- A hand-tightened nut that joins a supply hose to the fill valve under a toilet tank.
- Fill valve: male 15/16-14 shank, 23.8 mm across, with a mouth up to 18 mm.
- Hose fitting: a 10 mm journal, 3.5 mm long, between a 12.8 mm collar and a 13 mm ferrule. The nut turns on it and pulls on the collar.
- A rubber cone washer, 20 mm across and 9.5 mm high, lies inside on the nut's floor, round the collar.
- Water at 20 bar pushes the joint apart with about 510 N.
- No tool is used, hands may be wet, and space is tight.
- Our moulds have no unscrewing cores. 200,000 a year.

Acetal is strong enough, doesn't corrode and won't bite into a plastic shank. The nut is injection moulded from a centre sprue, so there is no weld line. The sprue is drilled out to a 10.3 mm bore, and the thread is cut afterwards, as we can't unscrew a core.

Six ribs, 5 mm wide and 1.5 mm proud, give wet fingers a grip at 33 mm across. They run along the mould's pull.

The floor is 3 mm thick, which leaves 0.5 mm of play on the journal. Such nuts tend to crack at the floor. So the thread stops 3.5 mm above it, and the inner corner has a 1 mm radius. At the thread's end, 510 N on 244 mm² is only about 2 MPa; a strong hand is the greater risk. That leaves 14 mm for the thread, with a chamfered entry.

The part in CadQuery (millimetres):

```python
"""Toilet nut. z = 0 is the closed end. The thread runs out clear of the floor; without hole and thread it is the moulding."""

import cadquery as cq
from math import radians, tan

INCH = 25.4
TANK_D = 15 / 16 * INCH
ENTRY = 0.2
PLAY = 0.3  # on diameter, where a piece only passes through another
DRAFT = 1
SWIVEL_D = 10
CUP_D, CUP_H, CUP_R, RIBS, RIB_W, RIB_H, RIB_L = 30, 20.5, 1.5, 6, 5, 1.5, 18
CUP_FLOOR = 3
CUP_RUN_OUT = 3.5
CUP_CORE, CUP_ENTRY = 21.9, 1  # the least minor diameter of 15/16-14 UNS, at the floor, and the depth of the entry chamfer
CUP_PARTING = RIB_L - RIB_W / 2


def half_section(*points):
    """The half section of a round piece, from (diameter, height) points."""
    return cq.Workplane("XZ").polyline([(d / 2, z) for d, z in points]).close()


def lean(height, angle):
    return height * tan(radians(angle))


machined = True

rib = (
    half_section((0, -CUP_PARTING), (RIB_W - 2 * lean(CUP_PARTING, DRAFT), -CUP_PARTING), (RIB_W, 0), (0, 0))
    .revolve(360, (0, 0), (0, 1))
    .faces("<Z").edges().fillet(RIB_W / 2 - 0.5)
    .union(cq.Workplane("XY").sphere(RIB_W / 2, angle1=0))
    .rotate((0, 0, 0), (0, 0, 1), 180)
)
ribs = (
    cq.Workplane("XY", origin=(0, 0, CUP_PARTING))
    .polarArray(CUP_D / 2 + RIB_H - RIB_W / 2, 0, 360, RIBS)
    .eachpoint(lambda loc: rib.val().moved(loc))
)

mouth = CUP_CORE + 2 * lean(CUP_H - CUP_FLOOR, DRAFT / 2), CUP_H - CUP_ENTRY
core = (
    half_section((0, CUP_FLOOR), (CUP_CORE, CUP_FLOOR), mouth, (TANK_D + 2 * ENTRY, CUP_H), (0, CUP_H))
    .revolve(360, (0, 0), (0, 1))
    .faces("<Z").edges().fillet(CUP_R * 2 / 3)
)

nut = (
    half_section((0, 0), (CUP_D - 2 * lean(CUP_PARTING, DRAFT), 0), (CUP_D, CUP_PARTING),
                 (CUP_D - 2 * lean(CUP_H - CUP_PARTING, DRAFT), CUP_H), (0, CUP_H))
    .revolve(360, (0, 0), (0, 1))
    .faces("<Z").edges().fillet(CUP_R)
    .faces(">Z").edges().fillet(CUP_R / 2)
    .union(ribs)
    .cut(core)
)
if machined:
    nut = (
        nut.faces(">Z").workplane(origin=(0, 0, CUP_H))
        .cboreHole(SWIVEL_D + PLAY, TANK_D, CUP_H - CUP_FLOOR - CUP_RUN_OUT)
    )

result = nut
```
